An indoor delivery robot of 110 kg laden needs a swinging arm on each side that shares load between a drive wheel and the castor ahead of it; that makes 2,000 a year. Measure from the pivot pin's axis, 70 mm above the floor. The 16 mm pin runs in flanged bushes, 18 mm outside with 1 mm flanges, between two supports 32.3 mm apart. The wheel's fixed shaft, 17 mm across with flats 14 mm apart at top and bottom, is centred 66 behind and 15 above. It must come out downward; a cap below it has four M6 holes at 8 mm to each side and 16 mm fore and aft of the shaft.

The castor's M10 x 20 stem points up, 81 ahead, from a seat 9 above. A damper's M6 eye screw enters from the outer side, 124 behind and 19 above. Buffers with flat lower faces 48 above, centred 72 ahead and behind, must end the swing at 8 degrees each way. The tyre carries 250 N, 65 mm outboard of the arm's middle.

The tyre stands 65 mm outboard, so its 250 N twists the arm with 16 N m. I mill it from 6061-T6 bar, 30 mm wide, which leaves 0.3 mm of end play with both bush flanges in place. The least section is the metal above the axle slot, 16 mm at the slot's rear edge, where the full twist would give about 9 MPa.

The slot is 17.2 mm wide and open below, so the wheel drops out. Its seat is 13 mm deep against 14 mm over the flats: the shaft stands 1 mm proud, and the cap clamps the shaft, not the arm. The castor's thread runs right through, so all 20 mm of its stem engage.

Both ends of the back slope by 8 degrees, so each lands flat on its buffer at the end of the swing. The belly drops only round the pivot, to leave 7 mm under the 18 mm bore. Outline, bore and damper thread are cut from the side, the rest from below.

CAD program (CadQuery, mm):

```python
"""Rocker."""

import math
import cadquery as cq


def four(x, y):
    return [(sx * x, sy * y) for sy in (-1, 1) for sx in (-1, 1)]


def polar(r, degrees):
    return r * math.cos(math.radians(degrees)), r * math.sin(math.radians(degrees))


DECK_Z = 168
PITCH = {3: 0.5, 4: 0.7, 5: 0.8, 6: 1, 8: 1.25, 10: 1.5}
WHEEL_Y = 50
WHEEL_R = 85
AXLE_D = 17
AXLE_FLATS = 14
CASTOR_Y = (-160, 197)
FRONT_CASTOR_H = 79
ROCKER_Y, ROCKER_Z, ROCKER_W, ROCKER_SWING = 116, 70, 30, 8  # the foot and the crest of a 10 degree ramp ask for 7.6
ROCKER_AXLE, ROCKER_STEM, ROCKER_EYE = WHEEL_Y - ROCKER_Y, CASTOR_Y[1] - ROCKER_Y, (-124, 19)  # these and the next two lines are measured from its pin
ROCKER_ENDS, ROCKER_KEEL, ROCKER_TOP = (ROCKER_EYE[0] - 10, ROCKER_STEM + 16), -16, 41
ROCKER_SOLE, ROCKER_SEAT = FRONT_CASTOR_H - ROCKER_Z, WHEEL_R + AXLE_FLATS / 2 - ROCKER_Z
ROCKER_BORE, ROCKER_TAP, AXLE_SLOT = 18, 16, AXLE_D + 0.2
BUFFER_H = 50
CAP_SCREWS = four(8, 16)


def blind_thread(d, deep):
    """A tapped hole with its tap drill, which goes three pitches deeper."""
    core, end = round(d - PITCH[d], 1), deep + 3 * PITCH[d]
    return (
        cq.Workplane("XZ")
        .polyline([(0, 0), (d / 2, 0), (d / 2, deep), (core / 2, deep), (core / 2, end), (0, end + 0.3 * core)])
        .close()
        .revolve(360, (0, 0), (0, 1))
    )


def rocker_outline():
    """Seen from the side. Each slope of its back lands flat on a buffer at the end of the swing."""
    (rear, front), (cos, sin) = ROCKER_ENDS, polar(1, ROCKER_SWING)
    rise = DECK_Z - BUFFER_H - ROCKER_Z
    ridge = (rise - ROCKER_TOP * cos) / sin
    return [(rear, ROCKER_SOLE), (-34, ROCKER_SOLE), (-12, ROCKER_KEEL), (12, ROCKER_KEEL), (34, ROCKER_SOLE), (front, ROCKER_SOLE),
            (front, (rise - front * sin) / cos), (ridge, ROCKER_TOP), (-ridge, ROCKER_TOP), (rear, (rise + rear * sin) / cos)]


def make_rocker():
    rear, front = ROCKER_ENDS
    rocker = (
        cq.Workplane("YZ")
        .polyline(rocker_outline())
        .close()
        .extrude(ROCKER_W / 2, both=True)
        .edges("|X")
        .filter(lambda e: rear + 1 < e.Center().y < front - 1)
        .fillet(12)
        .edges("|X")
        .filter(lambda e: not rear + 1 < e.Center().y < front - 1)
        .fillet(2)
    )

    bore = cq.Workplane("YZ").circle(ROCKER_BORE / 2).extrude(ROCKER_W, both=True)
    rocker = (
        rocker.cut(bore)
        .edges(cq.selectors.BoxSelector((-ROCKER_W, -1, -1), (ROCKER_W, 1, 1)))
        .chamfer(0.5)
    )

    slot = (
        cq.Workplane("XY", origin=(0, ROCKER_AXLE, ROCKER_SOLE))
        .box(2 * ROCKER_W, AXLE_SLOT, ROCKER_SEAT - ROCKER_SOLE, centered=(True, True, False))
    )
    rocker = rocker.cut(slot)

    thread = blind_thread(6, ROCKER_TAP)
    for x, y in CAP_SCREWS:
        rocker = rocker.cut(thread.translate((x, ROCKER_AXLE + y, ROCKER_SOLE)))

    stem = cq.Workplane("XY", origin=(0, ROCKER_STEM, 0)).circle(10 / 2).extrude(ROCKER_TOP)
    eye = cq.Workplane("YZ").center(*ROCKER_EYE).circle(6 / 2).extrude(ROCKER_W, both=True)
    return rocker.cut(stem).cut(eye)


result = make_rocker()
```
